- Carries two battery packs and a small water pump under the central beam of a field robot. One is built.
- Datum: the middle of the beam's underside, 65 mm above ground; x across, y rearward.
- Beam: 40 mm wide, with M3 clearance holes at x ±11, y ±90. Their screws come down from inside it.
- Packs, front ends at y -108: 54 x 158 x 53 mm, 1.0 kg, at x -50; 47 x 134 x 46 mm, 0.68 kg, at x +50. They slide in from the sides and must not creep forward.
- Two straps round each pack, 20 x 1.5 mm, at y -75 and 10.
- Pump at x -50, y 72, with two M3 holes 40 mm apart across.
- Removable side panels: inner faces at x ±88.5, lips under this piece's edges, and 3 mm studs rising at x ±81, y ±97.
- Room: y ±145, and 15 mm below the beam.
- Bumps of 3 g; wet soil from below.

One flat sheet under the beam does nearly all of this, so I cut it by laser from 1.5 mm 5052-H32, which bends without cracking and stands wet soil.

The floor is 174 mm wide, 1.5 mm short of each panel. The panels' lips carry its outer edges, so it needs no side flanges, and the packs slide straight in.

Ahead of each pack a tab 36 mm wide is bent up 10 mm, half a millimetre from the pack. At 3 g the heavier pack pushes with 29 N. At the tab's top that gives 294 N mm on 13.5 mm³, or 22 MPa.

The beam's screws come from above, so the sheet has 4.2 mm holes for clinch nuts. Strap slots lie close beside each pack. The stud holes are 3.6 mm, loose enough for a panel to hook in by hand. Each pack has a 30 x 56 mm window under it.

The model, in build123d:

```python
"""Battery tray. Its z = 0 is the ground, 65 mm below the beam's underside."""

from build123d import *

TYRE_D = 170
AXIS_Z = TYRE_D / 2  # height of the wheel axes and of the beam's middle
CLEAR = {3: 3.4, 4: 4.5, 5: 5.5, 6: 6.6}  # ISO 273 clearance holes
BEAM = 40
BEAM_BOTTOM = AXIS_Z - BEAM / 2
TRAY_SCREWS = [(x, y) for x in (-11, 11) for y in (-90, 90)]
SHEET = 1.5
TRAY_X = 90
TRAY_HALF = 114
TRAY_FRONT, PACK_STOP_W, PACK_STOP_H = -107, 36, 10  # a lip stands ahead of each pack
TRAY_WINDOW, TRAY_WINDOW_Y = (30, 56), -32  # under each pack
PANEL_STUDS = [(x, y) for x in (-81, 81) for y in (-97, 97)]
PANEL_STUD_HOLE = 3.6
CLINCH_HOLES = {3: 4.2, 4: 5.4}
CLINCH_HOLE = CLINCH_HOLES[3]
BATTERY_X = 50
BATTERIES = {"Drive battery": (-BATTERY_X, (54, 158, 53)), "Logic battery": (BATTERY_X, (47, 134, 46))}  # twelve C cells, and twelve sub-C
STRAP_W, STRAP_T, STRAP_SLOT, BATTERY_STRAPS = 20, 1.5, 3, [-75, 10]
PUMP_AT = (-50, 72)
PUMP_SCREW_X = 20


def bent_section(plane, middle, thickness):
    """Section of a bent sheet along its middle line, with inner radii of one thickness."""
    with BuildSketch(plane) as section:
        with BuildLine():
            FilletPolyline(*middle, radius=1.5 * thickness)
        trace(line_width=thickness)
    return section.sketch


def punch(plane, diameter, places, reach):
    """Cuts round holes through a sheet that lies within reach of the plane."""
    with Locations(plane), Locations(*places):
        Cylinder(diameter / 2, 2 * reach, mode=Mode.SUBTRACT)


def strap_slots(plane, places):
    with BuildSketch(plane) as slots:
        with Locations(*places):
            RectangleRounded(STRAP_SLOT, STRAP_W + 0.6, 0.7)
    return slots.sketch


PUMP_SCREWS = [(PUMP_AT[0] + s * PUMP_SCREW_X, PUMP_AT[1]) for s in (-1, 1)]

floor, mid, stop = Plane.XY.offset(BEAM_BOTTOM), BEAM_BOTTOM - SHEET / 2, TRAY_FRONT - 1.5 * SHEET
with BuildPart() as tray:
    for x, _ in BATTERIES.values():
        extrude(bent_section(Plane.YZ.offset(x), [(TRAY_FRONT + 5, mid), (stop, mid), (stop, BEAM_BOTTOM + PACK_STOP_H)], SHEET), PACK_STOP_W / 2, both=True)
    fillet(tray.edges().filter_by(Axis.Y).group_by(Axis.Z)[-1], 3)
    with BuildSketch(floor):
        with Locations((0, TRAY_FRONT)):
            RectangleRounded(2 * (TRAY_X - 2 * SHEET), TRAY_HALF - TRAY_FRONT, 4, align=(Align.CENTER, Align.MIN))
        with Locations(*[(x, TRAY_WINDOW_Y) for x, _ in BATTERIES.values()]):
            RectangleRounded(*TRAY_WINDOW, 6, mode=Mode.SUBTRACT)
    extrude(amount=-SHEET)
    punch(floor, CLINCH_HOLE, TRAY_SCREWS, SHEET)
    punch(floor, PANEL_STUD_HOLE, PANEL_STUDS, SHEET)
    punch(floor, CLEAR[3], PUMP_SCREWS, SHEET)
    places = [(x + s * (size[0] + STRAP_T) / 2, y) for x, size in BATTERIES.values() for s in (-1, 1) for y in BATTERY_STRAPS]
    extrude(strap_slots(floor, places), -SHEET, mode=Mode.SUBTRACT)

result = tray.part
```
